Operators run a wafer grinder from a console on its front wall, and this part is the housing between that wall and the console's face plate. From the console's centre on the wall, M5 studs stand out 10 mm at x = ±140, y = ±160 mm, and a cable grommet with a flange of Ø46 x 2 mm sits at x = 200, y = 150; the face plate is 475 x 400 x 4 mm, its outer face is 72 mm out at the centre and tipped 2°, top outward, and it screws to four steel lugs, 22 x 20 x 8 mm, to be fixed behind it at x = ±224.5, y = ±187. Plate, computer and buttons weigh about 60 N, and the deepest of them reaches 45 mm behind the plate's face, 153 mm below the centre, with cables behind it; the room is dry, and 40 a year are built.

One blank of 2 mm DC01, laser-cut and folded up on four sides, makes the whole housing without a press tool. It is steel so that the lugs can be welded in; their ends meet the inner faces of the side walls.

The 2° tilt is cut into the rim, which is 61 mm deep at the bottom and 75 mm at the top. A plain flat face plate then lies at the right angle. Behind the deepest component about 20 mm stays free for cables, or 11 mm over the stud there.

Four 5.5 mm holes go over the studs, and the nuts are tightened from the front before the plate goes on. A Ø60 hole clears the grommet's flange by 7 mm all round, so the back lies flat on the wall.

The load is small: 60 N at no more than 70 mm, over 320 mm between the studs, pulls at most 13 N on the upper pair.

CAD program (FreeCAD, mm):

```python
"""Console box."""

import FreeCAD as App
import Part
from FreeCAD import Vector
import math

UP = Vector(0, 0, 1)
RIGHT = Vector(1, 0, 0)


def pm(half, about=0):
    return about - half, about + half


def grid(xs, ys, zs):
    """Every point with one of these x, y and z; each is a number or several."""
    xs, ys, zs = (v if isinstance(v, (tuple, list)) else (v,) for v in (xs, ys, zs))
    return [(x, y, z) for x in xs for y in ys for z in zs]


CLEAR = {3: 3.4, 4: 4.5, 5: 5.5, 6: 6.6, 8: 9, 10: 11, 12: 13.5, 16: 17.5}
STUD = 5
SHEET, BEND = 2, 2
CONSOLE_W = 475
CONSOLE_H = 400
CONSOLE_DEEP = 72
CONSOLE_TILT = 2
FACE_T = 4
CONSOLE_STUDS, CONSOLE_ENTRY, GROMMET_HOLE = grid(pm(140), pm(160), 0), (200, 150, 0), 40


def block(xs, ys, zs):
    return Part.makeBox(xs[1] - xs[0], ys[1] - ys[0], zs[1] - zs[0], Vector(xs[0], ys[0], zs[0]))


def folded(out, start, end, t=SHEET, r=BEND):
    """A quarter bend from the sheet on z = 0 up to a wall with its outer face at x = out."""
    x, z = out - r - t, r + t
    c = math.sqrt(0.5)

    def arc(radius):
        return Part.Arc(
            Vector(x, start, z - radius),
            Vector(x + radius * c, start, z - radius * c),
            Vector(x + radius, start, z),
        ).toShape()

    section = Part.Wire([
        arc(r + t),
        Part.LineSegment(Vector(out, start, z), Vector(out - t, start, z)).toShape(),
        arc(r),
        Part.LineSegment(Vector(x, start, t), Vector(x, start, 0)).toShape(),
    ])
    return Part.Face(section).extrude(Vector(0, end - start, 0))


def tray(w, h, flanges):
    """A sheet on z = 0 with its edges at +x, +y, -x, -y folded up so high; closed corners keep a gap of 0.5."""
    zone = SHEET + BEND
    inset = [zone if high else 0 for high in flanges]
    sheet = block((inset[2] - w / 2, w / 2 - inset[0]), (inset[3] - h / 2, h / 2 - inset[1]), (0, SHEET))
    parts = []
    for k, high in enumerate(flanges):
        if high:
            out, half = (h / 2, w / 2) if k % 2 else (w / 2, h / 2)
            before, after = inset[k - 1], inset[(k + 1) % 4]
            short = (SHEET + 0.5) * (k % 2)
            bend = folded(out, before - half, half - after)
            wall = block((out - SHEET, out), (min(short, before) - half, half - min(short, after)), (zone, high))
            parts += [s.rotated(Vector(0, 0, 0), UP, 90 * k) for s in (bend, wall)]
    return sheet.multiFuse(parts).removeSplitter()


def drill(shape, points, d, depth):
    return shape.cut([Part.makeCylinder(d / 2, depth, Vector(*p), UP) for p in points])


FACE_ON_BOX = App.Placement(Vector(0, 0, CONSOLE_DEEP), App.Rotation(RIGHT, CONSOLE_TILT))

box = tray(CONSOLE_W, CONSOLE_H, [CONSOLE_DEEP + 10] * 4)
above = block(pm(CONSOLE_W), pm(CONSOLE_H), (-FACE_T, CONSOLE_DEEP))
box = box.cut(above.transformed(FACE_ON_BOX.toMatrix()))
box = drill(box, CONSOLE_STUDS, CLEAR[STUD], SHEET)
box = drill(box, [CONSOLE_ENTRY], GROMMET_HOLE + 20, SHEET)

result = box
Part.show(result)
```
